Design the strut between the front caster carrier and the sensor deck of a restaurant delivery robot. The carrier is a 6 mm steel plate with a 9 mm hole for the strut; its upper face is 76 mm below the underside of the 3 mm deck. From above, an M8 stud comes down through the deck and reaches 13 mm below its underside. From below, the carrier's hole is free for a screw.

When a front caster hits a threshold it pushes the carrier up with 1 kN, 98 mm from the carrier's root. The strut stands 20 mm from that root, so at worst it is squeezed with 4.9 kN. It sits indoors, inside the covers. We need 4,000 a year.

The job is a 76 mm distance piece that is threaded at both ends and takes 4.9 kN in compression.

I turn it from 16 mm round bar in 6061-T6. Both ends get an M8 thread 20 mm deep, so that it can be fitted either way up. The upper one takes the stud's 13 mm with room to spare, and the lower one takes an M8 x 20 screw, which reaches 14 mm in through the 6 mm carrier.

The smallest area is the seat on the carrier, from the 9 mm hole out to the chamfer at 15 mm: 177 - 64 = 113 mm², so 4.9 kN gives 43 MPa. The ring round a thread has 201 - 50 = 151 mm² and gets 32 MPa. Both are far below the alloy's yield of about 275 MPa, and steel would only add weight. The 16 mm diameter leaves 4 mm of wall round the thread and a broad seat on the carrier round its 9 mm hole.

The tap drill goes 25 mm deep from each end, which leaves about 22 mm solid in the middle. The outer edges have 0.5 mm chamfers and the threads a small countersink, so no burr holds the faces apart.

CAD program (build123d, mm):

```python
"""Carrier post."""

from functools import cache
from math import radians, tan
from build123d import *

DECK_Z = 182
CARRIER_T = 6
POST_TAP = 20
CASTER_H = 100
POST_D = 16


def slope(angle):
    return tan(radians(angle))


def turned(profile):
    """Revolves (radius, height) points about z, inside a builder."""
    revolve(Face(Wire.make_polygon([(r, 0, z) for r, z in profile])), Axis.Z)


TAP_DRILL_D = 6.8
TAP_DRILL_DEPTH = POST_TAP + 5


def m8_socket(z, way):
    """Profile points of a tapped M8 hole, from its point out to the face at z."""
    r = TAP_DRILL_D / 2
    return [(x, z - way * d) for x, d in ((0, TAP_DRILL_DEPTH + r * slope(31)), (r, TAP_DRILL_DEPTH), (r, POST_TAP), (4, POST_TAP), (4, 0.3), (4.3, 0))]


def post(length):
    r = POST_D / 2
    with BuildPart() as part:
        turned([*m8_socket(0, -1), (r - 0.5, 0), (r, 0.5), (r, length - 0.5), (r - 0.5, length), *m8_socket(length, 1)[::-1]])
    return part.part


CARRIER_POST_L = DECK_Z - CASTER_H - CARRIER_T


@cache
def make_carrier_post():
    return post(CARRIER_POST_L)


result = make_carrier_post()
```
